A leg of a motion platform swings on a universal joint. Needed is the cross between its two yokes, with two axes that meet at right angles.

- Each of the four arms runs in a closed needle bearing for a 12 mm shaft. The bearing's middle is 22.4 mm from the centre, and its closed end leaves room up to 25.8 mm. A lip seal (12 × 16 × 3 mm) runs on the arm before it, from 14.2 to 17.2 mm, and lets old grease out.
- Each arm also carries a shim (13 × 19 × 0.5 mm) and a thrust washer (12 × 24 × 1.5 mm), whose outer face must lie 14 mm from the centre.
- One grease nipple with an M6 thread has to feed all four bearings. It faces the leg, and must stand above the lower yoke's ears, which reach 20 mm past the axis.
- Peak thrust is 5.1 kN, shared by the two arms of an axis.
- 300 a year.

Needles run directly on the arms, so these need a hard, ground surface over a tough core: 16MnCr5, milled from flat bar, case hardened on the trunnions and ground between centres.

The body is a 20 mm square. On each side an 18 mm neck ends 12 mm from the centre, which puts the washer's face at 14 mm. The trunnion goes on to 25.5 mm, 0.3 mm short of the bearing's end.

At peak each arm takes 2.55 kN, 10.4 mm outside its root. That is 26.5 N m on a 12 mm section with a 4 mm bore, or about 160 MPa. A 0.5 mm fillet eases the corner.

The 4 mm bores run through both axes and meet in the middle. A 3 mm hole leads down to them from the nipple, so one nipple greases all four bearings. The bores' ends are opened to 6 mm at 60° and serve as grinding centres. The body rises to 22 mm on the leg's side, which lifts the nipple over the ears.

The part in build123d (millimetres):

```python
"""Cross. Grease runs from the nipple to the end of each trunnion, back through its needles, and out under the seal's lip."""

import math
from build123d import *

LEAD_IN = 0.5  # chamfer of bores, spigots and shaft ends
PITCH = {3: 0.5, 4: 0.7, 5: 0.8, 6: 1, 8: 1.25, 10: 1.5}
TAP_DRILL = {3: 2.5, 4: 3.3, 5: 4.2, 6: 5, 8: 6.8, 10: 8.5}
CROSS_CUBE, CROSS_NECK_D, CROSS_SHOULDER, CROSS_FILLET = 20, 18, 12, 0.5
CROSS_TOP, GREASE_WAY, CENTRE_D = 22, 4, 6  # a boss lifts the grease nipple above the lower ears; the ways end in 60 degree centres
TRUNNION_D, TRUNNION_PLAY, TRUNNION_END = 12, 0.01, 25.5  # h6, for needle bearings BK1210
NIPPLE_DRILL = 3
NIPPLE_THREAD_DEPTH = 7.5
HIGH = (Align.CENTER, Align.CENTER, Align.MAX)


def broken(section):
    """A closed outline of (diameter, z); a third number breaks that corner at 45 degrees."""
    points = []
    for before, here, after in zip(section[-1:] + section, section, section[1:] + section[:1]):
        for other in (before, after) if len(here) > 2 else (here,):
            across, along = other[0] - here[0], other[1] - here[1]
            share = here[2] / math.hypot(across / 2, along) if other is not here else 0
            points.append((here[0] + across * share, here[1] + along * share))
    return points


def half_section(section):
    """The sketch that is revolved about z into a turned piece."""
    with BuildSketch(Plane.XZ) as half:
        Polygon(*[(d / 2, z) for d, z in broken(section)], align=None)
    return half.sketch


def drill(d, depth, lead_in=0.0):
    """A hole down from each of the current locations."""
    Cylinder(d / 2, depth, align=HIGH, mode=Mode.SUBTRACT)
    if lead_in:
        Cone(d / 2, d / 2 + lead_in, lead_in, align=HIGH, mode=Mode.SUBTRACT)


def tap(size, depth):
    """A blind thread, drilled three pitches deeper."""
    drill(size, depth)
    drill(TAP_DRILL[size], depth + 3 * PITCH[size])


def side(heading, radius, z):
    """A place on the side of a piece, looking outward."""
    return Rot(0, 0, heading) * Pos(radius, 0, z) * Rot(0, 90, 0)


CENTRE_DEPTH = (CENTRE_D - GREASE_WAY) / 2 / math.tan(math.radians(30))
TRUNNION_SECTION = [(0, CROSS_CUBE / 2), (CROSS_NECK_D, CROSS_CUBE / 2), (CROSS_NECK_D, CROSS_SHOULDER), (TRUNNION_D - TRUNNION_PLAY, CROSS_SHOULDER),
                    (TRUNNION_D - TRUNNION_PLAY, TRUNNION_END, LEAD_IN), (CENTRE_D, TRUNNION_END), (GREASE_WAY, TRUNNION_END - CENTRE_DEPTH), (0, TRUNNION_END - CENTRE_DEPTH)]

with BuildPart() as arm:
    revolve(half_section(TRUNNION_SECTION), Axis.Z)
with BuildPart() as cross:
    with Locations((0, 0, CROSS_TOP)):
        Box(CROSS_CUBE, CROSS_CUBE, CROSS_TOP + CROSS_CUBE / 2, align=HIGH)
    with Locations(*[side(heading, 0, 0) for heading in (0, 90, 180, 270)]):
        add(arm.part)
    roots = {(CROSS_CUBE / 2, CROSS_NECK_D), (CROSS_SHOULDER, TRUNNION_D)}
    fillet([edge for edge in cross.edges().filter_by(GeomType.CIRCLE) if (round(edge.arc_center.length), round(2 * edge.radius)) in roots], CROSS_FILLET)
    with Locations(*[side(heading, TRUNNION_END, 0) for heading in (0, 90)]):
        drill(GREASE_WAY, 2 * TRUNNION_END)
    with Locations((0, 0, CROSS_TOP)):
        tap(6, NIPPLE_THREAD_DEPTH)
        drill(NIPPLE_DRILL, CROSS_TOP)

result = cross.part
```
